Design the floor that holds a rotating laser scanner in the middle of an open robot. The scanner's axis is the datum; front is -y; sizes in mm.
- Scanner: 190 g, 68 square flange, M2.5 screws from above on a 60 square. The underside must stay free of loose nuts.
- Posts below: 9 diameter, M4, at (±140, ±33) and (±60, 133). At the last two, columns to the deck above clamp down on this floor.
- The front columns at (±60, -133) pass it without touching.
- The computer below should stay open from above at the front.
- The scanner's 3 mm lead goes down near (6, 115). Its adapter, 44 x 24 x 10, hangs underneath at (-84, 92) in a 2.5 mm cable tie.
- Five leads up to 4 mm thick (4, 3.2, 2.5, 2 and 2) pass directly behind the column at (-60, 133), hidden from the scanner.
- Grommet edging, 0.8 thick, lines each opening that leads pass through.
- Dry indoor air. Yearly need: 100.

A light scanner on six posts asks little strength, so the plate is shaped by access. It is 2.5 mm 5052-H32, laser cut, brushed and anodised.

The front edge is straight, at y -42. That covers the flange, which ends at -34, and leaves 4.5 mm of sheet beyond the front side posts. Everything ahead of it stays open over the computer. The sides and back follow 160 mm arcs with flats 304 mm apart, which reach past the rear posts.

The scanner's four holes are drilled and tapped M2.5 in the sheet itself. The 2.5 mm thickness gives one diameter of thread, enough for 190 g, and no nut is needed below.

A 7 mm notch starts just behind the rear right post and opens at the edge, so the five leads lie in line with the column. A 30 x 8 mm slot takes the scanner's lead. The edging goes in once the leads are through: it leaves 12.4 x 5.4 mm in the notch, whose mouth it closes, and 6.4 mm of width in the slot. With the two 2 mm leads side by side, the five take 4 + 3.2 + 2.5 + 2 = 11.7 mm of the notch's length. Two 3.4 mm holes take the adapter's tie, and fourteen more are spare.

The model, in CadQuery:

```python
"""Lidar deck."""

from math import atan2, degrees
import cadquery as cq

CLEAR = {2: 2.2, 2.5: 2.9, 3: 3.4, 4: 4.5, 5: 5.5}  # clearance holes
DECK_T = 2.5
DECK_R, DECK_STRETCH, DECK_W, DECK_CORNER, DECK3_FRONT, DECK3_CORNER = 160, 14, 304, 30, -42, 8
TALL_POST, SIDE_POST = (60, 133), (140, 33)
POST_HOLE = 4.3
NOTCH_W, NOTCH_FROM, NOTCH_L = 7, 9.5, 14  # cable way behind the rear right post
DECK3_SLOT_Y, DECK3_SLOT = 115, (30, 8)
DECK3_SPARE_HOLES = [(40, 84), (56, 76), (62, 108), (72, 112), (96, 67), (96, 85)]
LIDAR_SCREWS = 60
ADAPTER, ADAPTER_AT = (44, 24, 10), (-84, 92)
TIE_T = 1
SIDES = (1, -1)


def four(x, y, y0=0):
    return [(i * x, y0 + j * y) for j in (-1, 1) for i in SIDES]


LIDAR_HOLES = four(LIDAR_SCREWS / 2, LIDAR_SCREWS / 2)

notch = (
    cq.Workplane("XY")
    .center(NOTCH_FROM + NOTCH_L, 0)
    .slot2D(2 * NOTCH_L + NOTCH_W, NOTCH_W)
    .extrude(DECK_T)
    .rotate((0, 0, 0), (0, 0, 1), degrees(atan2(TALL_POST[1], -TALL_POST[0])))
    .translate((-TALL_POST[0], TALL_POST[1], 0))
)

deck = (
    cq.Workplane("XY")
    .slot2D(DECK_STRETCH + 2 * DECK_R, 2 * DECK_R, 90)
    .extrude(DECK_T)
    .intersect(
        cq.Workplane("XY", origin=(0, DECK3_FRONT, 0))
        .box(DECK_W, DECK_W, DECK_T, centered=(True, False, False))
    )
)
deck = deck.edges("|Z").edges(">Y").fillet(DECK_CORNER)
deck = deck.edges("|Z").edges("<Y").fillet(DECK3_CORNER)

result = (
    deck.cut(notch)
    .faces(">Z")
    .workplane(origin=(0, 0, 0))
    .pushPoints([(0, DECK3_SLOT_Y)])
    .slot2D(*DECK3_SLOT)
    .cutThruAll()
    .pushPoints(four(*TALL_POST)[2:] + four(*SIDE_POST))
    .hole(POST_HOLE)
    .pushPoints(LIDAR_HOLES)
    .hole(2.5)  # tapped M2.5
    .pushPoints(
        [(i * x, y) for x, y in DECK3_SPARE_HOLES for i in SIDES]
        + four(ADAPTER_AT[0], (ADAPTER[1] + TIE_T) / 2, ADAPTER_AT[1])
    )
    .hole(CLEAR[3])
)
```
